Under a drone's lower deck hang its motor controller and a downward-looking sensor. They need a cover that comes off for service. Depths are below the deck; x runs aft from the controller's centre.

- The deck is 78.6 mm wide and starts at x = -50.5. A cross frame at x = 70 reaches 6 mm down.
- Four standoffs with M2 threads end 5 mm down, at x = -7.5 and 59, 35 mm to each side.
- The controller, 42 × 38 mm, gets hot and needs air. Its plugs reach 6.6 mm down and 31 mm to each side.
- The sensor's two lenses, at x = 44, reach 7.6 mm down and span 15.5 mm across the aircraft. They must see the ground.
- Three 1.4 mm wires on each side, 12 mm from the middle, pass beneath the cross frame and into the cover.
- On each side a hinge bracket, 13 mm down, reaches forward to x = 64. At x = 66 it comes within 37.6 mm of the middle.
- No load but handling; 400 a year.

This is a shallow tray with many openings and the same shape every time, so it is moulded in PC-ABS, which takes knocks. All openings lie in the draw or in the rim, so the mould needs no slides.

The tray is 9.4 mm deep with 1 mm walls, which leaves 0.8 mm under the sensor's lenses. It is 116.5 mm long and ends ahead of the cross frame.

The standoffs end above the floor, so four wells rise to meet them. Each has a 1.5 mm seat for an M2 screw, and the heads stay inside the wells, off the ground.

Seven slots, 24 × 2.2 mm, lie under the controller. A 12 × 20 mm window serves both lenses. The rear wall has two notches, 6.8 mm wide and open at the rim, so the cover can be taken off without unplugging the wires. Drawn straight down, its rear corners would catch on the hinge brackets by 0.3 mm, so it comes 8.5 mm down, 5 mm forward, and then off.

The part in CadQuery (millimetres):

```python
"""Belly cover. z points up, with the deck's underside at z = 61; the controller's centre is at x = -22."""

import cadquery as cq

CLEAR = {1.6: 1.8, 2: 2.2, 2.5: 2.7, 3: 3.2}  # ISO 273, fine, but medium for M1.6
LOWER_Z = 61
SIDE_Y = 39.3
REAR_FRAME_Z = 55
POST_XS = (-29.5, 4.5, 37)
POST_Y = 35
BELLY_STANDOFF = 5
ESC_X = -22
FLOW_X = 22
BELLY_PLANS = [(51.6, -64, 43.5, SIDE_Y - 0.3, 5, 3), (58.5, -72.3, 43.9, SIDE_Y - 0.1, 7, 3), (LOWER_Z, -72.5, 44, SIDE_Y, 7, 3)]
BELLY_POST_XS, BELLY_WALL = (POST_XS[0], POST_XS[2]), 1
WIRE_Y = 12
WIRE_WAY = (4.8, 1.5)
SIDES = (-1, 1)  # left, right


def plan_wire(z, x0, x1, half, r0, r1):
    """A rectangle at height z, symmetric about the x axis, with corner radii r0 at x0 and r1 at x1."""
    return (
        cq.Workplane("XY", origin=(0, 0, z))
        .moveTo(x0 + r0, -half)
        .lineTo(x1 - r1, -half)
        .tangentArcPoint((x1, -half + r1), relative=False)
        .lineTo(x1, half - r1)
        .tangentArcPoint((x1 - r1, half), relative=False)
        .lineTo(x0 + r0, half)
        .tangentArcPoint((x0, half - r0), relative=False)
        .lineTo(x0, -half + r0)
        .tangentArcPoint((x0 + r0, -half), relative=False)
        .close()
        .val()
    )


def boss(points, d, z0, z1, draft=1):
    """Drafted bosses or cored holes, d across at z0 and narrower at z1."""
    return cq.Workplane("XY", origin=(0, 0, z0)).pushPoints(points).circle(d / 2).extrude(z1 - z0, taper=draft)


def tier(plans, inset=0):
    """A body with flat flanks and round corners between plans; inset gives the room inside a wall."""
    wires = [
        plan_wire(z, x0 + inset, x1 - inset, half - inset, max(r0 - inset, 0.6), max(r1 - inset, 0.6))
        for z, x0, x1, half, r0, r1 in plans
    ]
    return cq.Workplane(obj=cq.Solid.makeLoft(wires, True))


def belly_room(wall):
    floor, knee, rim = BELLY_PLANS
    return tier([(floor[0] + wall, floor[1] - wall / 2, *floor[2:]), (knee[0] + wall / 2, *knee[1:]), (rim[0] + 0.5, *rim[1:])], wall)


BELLY_POINTS = [(x, s * POST_Y) for x in BELLY_POST_XS for s in SIDES]
BELLY_SEAT_Z, BELLY_WELL_D, BELLY_WELL_FLOOR, FLOW_WINDOW = LOWER_Z - BELLY_STANDOFF, 4.8, 1.5, (12, 20)


def wire_notch(side, x0, x1):
    half, floor = WIRE_WAY[0] / 2 + 1, REAR_FRAME_Z - WIRE_WAY[1] - 0.2
    return (
        cq.Workplane("YZ", origin=(x0, side * WIRE_Y, 0))
        .polyline([(-half - 0.3, LOWER_Z), (-half, floor), (half, floor), (half + 0.3, LOWER_Z)])
        .close()
        .extrude(x1 - x0)
        .edges("|X")
        .edges("<Z")
        .fillet(1)
    )


floor, rear = BELLY_PLANS[0][0], BELLY_PLANS[2][2]
belly = tier(BELLY_PLANS).cut(belly_room(BELLY_WALL))

# wells for the screws
belly = belly.union(boss(BELLY_POINTS, BELLY_WELL_D + 2.4, floor + 0.5, BELLY_SEAT_Z))
belly = belly.cut(boss(BELLY_POINTS, BELLY_WELL_D, floor, BELLY_SEAT_Z - BELLY_WELL_FLOOR))
belly = belly.cut(
    cq.Workplane("XY", origin=(0, 0, BELLY_SEAT_Z)).pushPoints(BELLY_POINTS).circle(CLEAR[2] / 2).extrude(-2)
)

belly = belly.cut(
    cq.Workplane("XY", origin=(FLOW_X, 0, floor)).rect(*FLOW_WINDOW).extrude(BELLY_WALL).edges("|Z").fillet(3)
)

# air slots under the speed controller
belly = belly.cut(
    cq.Workplane("XY", origin=(ESC_X, 0, floor)).rarray(5, 1, 7, 1).slot2D(24, 2.2, 90).extrude(BELLY_WALL)
)

for s in SIDES:  # ways for the rear motors' wires
    belly = belly.cut(wire_notch(s, rear - 3, rear + 1))

result = belly
```
